The spinning lid of a drone motor doubles as a fan: twelve spokes, 3 mm wide, with open channels between them. Air rises through the winding into the channels and must leave at the rim, so the channels need a roof.

From the rotor axis, at the lid's flat top:

- The lid is 87 mm across; don't stand out beyond it.
- A 12 mm shaft passes the middle, and its 16 mm head sits on this part.
- A propeller holder also sits on it. Four M3 screws at (±11, ±15) mm go through into the lid and clamp everything together.
- 135 N of thrust and 5 N m pass this joint at 4,000 rpm.
- Outdoors, in pesticide spray.
- Keep it light and balanced.
- Needed: 1,600 a year.

A flat disc does the job. It is squeezed between the propeller holder and the lid, so I want metal there: plastic would creep under the four screws and let them slacken. Aluminium 6061-T6 sheet, 1 mm thick, is light, and a laser cuts the outline and all five holes in one go, with no tool to pay for. Bare, it could pit in the pesticide spray, so it is anodised black after cutting, edges and holes included.

The disc is 87 mm across, flush with the lid, so the channels are covered right to the rim and the air can leave only sideways. The middle hole is 12.2 mm, which clears the shaft by 0.1 mm all round and leaves the shaft's head a ring 1.9 mm wide to sit on. The screw holes are 3.4 mm, the usual clearance for M3.

Outside the holder, adhesive on the spokes holds the thin sheet down. The shape is symmetrical about the axis, so it adds no imbalance if it is centred.

The model, in CadQuery:

```python
"""Bell cover."""

import cadquery as cq

CLEAR = {3: 3.4, 4: 4.5, 5: 5.5}  # clearance holes, ISO 273
BEARING_BORE = 12
BELL_D = 87
LID_TOP = 44
BELL_TOP = 45
HOLDER_BOLTS = [(sx * 11, sy * 15) for sx in (-1, 1) for sy in (-1, 1)]

cover = (
    cq.Workplane("XY")
    .circle(BELL_D / 2)
    .circle(BEARING_BORE / 2 + 0.1)
    .pushPoints(HOLDER_BOLTS)
    .circle(CLEAR[3] / 2)
    .extrude(BELL_TOP - LID_TOP)
)

result = cover
```
